Two upright side plates form the centre frame of a hull-cleaning crawler. Each carries a hose beam, a swinging arm with its gas strut, an electronics box and a caster. 400 a year, in salt spray.

Positions (y forward, z up) in mm from the cross tube's centre:
- Tube, 40 mm, at (0, 0). Its welded flange has four M8 threads on a 60 mm circle, at -18, 62, 140 and 212°.
- Beam: underside at z = 46, reaching forward to y = 5; four M6 screws come down at y = -67, -49, -31, -13.
- Arm pivot: 12 mm bush at (-73, -46). A 10 mm screw head on the arm, 32 mm behind the pivot, must stop the swing at ±7.3°.
- Strut pin, 8 mm, at (58, 27).
- Box: M5 at (-252, -33) and (-142, -33).
- Caster: M8 at (-247, -67) and (-213, -67).
- A caught fall puts 6 kN forward and 1.04 kN m of tipping on the beam joint.

Everything bolts to one flat plate, so the cheek is laser-cut from 6061-T6, 12 mm thick. The beam's screws decide the thickness: they run down into the plate's edge, and an M6 thread there leaves 3 mm of metal on each side. An 8 mm plate would leave 1 mm.

In a fall the beam tips about the edge's front end at y = 5. The rearmost screw then pulls with 1,038,000 x 72 / 9,720 = 7.7 kN, so the threads are 17 mm deep.

The arm's stop costs no extra piece. The screw head swings in an 18.1 mm hole: 10 mm of head plus 2 x 32 x sin 7.3°. A window takes out metal between beam and box.

Small holes, the pivot's bore and the edge threads are made in a jig after cutting, because pivot and threads need better accuracy than the laser's edge.

CAD program (FreeCAD, mm):

```python
"""Frame cheek. One of the two plates that carry beam, shroud arms, struts, tail box and caster. x and y are the robot's y and z, from the tube's centre."""

import FreeCAD as App
import Part
from FreeCAD import Vector
from math import asin, cos, degrees, radians, sin, tan

TUBE_Y, TUBE_Z = -170, 198
SHROUD_Y = -78
CASTER_Y = -400
FLOAT_LIFT = 21
PITCH = {3: 0.5, 4: 0.7, 5: 0.8, 6: 1, 8: 1.25, 10: 1.5, 12: 1.75, 16: 2}  # ISO coarse threads
CLEAR = {3: 3.4, 4: 4.5, 5: 5.5, 6: 6.6, 8: 9, 10: 11}
CORE = {3: 2.5, 4: 3.3, 5: 4.2, 6: 5, 8: 6.8, 10: 8.5, 12: 10.2, 16: 14}
PIN_HOLE = 8.2  # for an 8 mm pin that is pushed in by hand
TUBE_D = 40
CHEEK_T = 12
FLANGE_PCD = 60
FLANGE_ANGLES = (-18, 62, 140, 212)
ARM_Y, ARM_Z = -243, 152  # the arms' pivot
STRUT_TOP = (-112, 225)
BEAM_Y = -210
BEAM_Z = 244
BEAM_W = 66
BEAM_NOSE = 12
BEAM_SCREW_Y = (-27, -9, 9, 27)
BOX_Y = -367
BOX_Z = 160
BOX_SCREW_Y, BOX_SCREW_Z = (-55, 55), 5
BLOCK_Z = 114
BLOCK_H = 34
BLOCK_SCREW_Y = (-17, 17)
CHEEK_OUTLINE = [(-99, 234, 12), (BEAM_Y + BEAM_W / 2 + BEAM_NOSE, BEAM_Z, 0), (-246, BEAM_Z, 4), (-292, 186, 20), (-458, 186, 5), (-440, BLOCK_Z, 12), (-355, BLOCK_Z, 12),
                 (-285, 134, 30), (-232, 139, 20), (-132, 168, 20), (-99, 208, 12)]
CHEEK_WINDOW = [(-218, 212, 10), (-254, 212, 10), (-282, 176, 10), (-218, 176, 10)]
TIE_AT = -32
TRUNNION_AT = SHROUD_Y - ARM_Y
FLOAT_RANGE = round(degrees(asin(FLOAT_LIFT / TRUNNION_AT)), 1)
FORE = Vector(0, 1, 0)
UP = Vector(0, 0, 1)


def polar(r, angle):
    return r * cos(radians(angle)), r * sin(radians(angle))


def outline(corners):
    """A polygon; a third number rounds that corner."""
    points = [Vector(x, y, 0) for x, y, r in corners]
    bends = []
    for i, (x, y, r) in enumerate(corners):
        p = points[i]
        if not r:
            bends.append((p,))
            continue
        back = (points[i - 1] - p).normalize()
        ahead = (points[(i + 1) % len(points)] - p).normalize()
        half = back.getAngle(ahead) / 2
        reach = r / tan(half)
        middle = p + (back + ahead).normalize() * (r / sin(half) - r)
        bends.append((p + back * reach, middle, p + ahead * reach))
    edges = []
    for i, bend in enumerate(bends):
        edges.append(Part.LineSegment(bends[i - 1][-1], bend[0]).toShape())
        if len(bend) == 3:
            edges.append(Part.Arc(*bend).toShape())
    return Part.Face(Part.Wire(edges))


def holes(places, d, depth, way=UP):
    """Plain holes that run against way."""
    return [Part.makeCylinder(d / 2, depth, p, way * -1) for p in places]


def core_depth(depth, pitch):
    return round(depth + 2 * pitch, 1)


def tapped(places, size, depth, way=UP):
    """Blind threads, with the tap drill's hole beyond them."""
    return holes(places, size, depth, way) + holes(places, CORE[size], core_depth(depth, PITCH[size]), way)


FLANGE_SCREWS = [polar(FLANGE_PCD / 2, a) for a in FLANGE_ANGLES]
PIVOT_BUSH_D = 12
FLOAT_STOP_D = round(10 - 2 * TIE_AT * sin(radians(FLOAT_RANGE)), 1)  # the tie screw's head swings in it
BOX_SCREWS = [(BOX_Y + y, BOX_Z + BOX_SCREW_Z) for y in BOX_SCREW_Y]
BLOCK_SCREWS = [(CASTER_Y + y, BLOCK_Z + BLOCK_H / 2) for y in BLOCK_SCREW_Y]

top = lambda y, z: Vector(y - TUBE_Y, z - TUBE_Z, CHEEK_T)
local = lambda corners: outline([(y - TUBE_Y, z - TUBE_Z, r) for y, z, r in corners])

cheek = local(CHEEK_OUTLINE).extrude(UP * CHEEK_T)
cheek = cheek.cut(local(CHEEK_WINDOW).extrude(UP * CHEEK_T))
cuts = holes([top(TUBE_Y, TUBE_Z)], TUBE_D + 0.3, CHEEK_T)
cuts += holes([Vector(x, y, CHEEK_T) for x, y in FLANGE_SCREWS] + [top(*p) for p in BLOCK_SCREWS], CLEAR[8], CHEEK_T)
cuts += holes([top(*p) for p in BOX_SCREWS], CLEAR[5], CHEEK_T)
cuts += holes([top(ARM_Y, ARM_Z)], PIVOT_BUSH_D, CHEEK_T)
cuts += holes([top(ARM_Y + TIE_AT, ARM_Z)], FLOAT_STOP_D, CHEEK_T)
cuts += holes([top(*STRUT_TOP)], PIN_HOLE, CHEEK_T)
cuts += tapped([Vector(BEAM_Y + y - TUBE_Y, BEAM_Z - TUBE_Z, CHEEK_T / 2) for y in BEAM_SCREW_Y], 6, 17, FORE)

result = cheek.cut(cuts).removeSplitter()
Part.show(result)
```
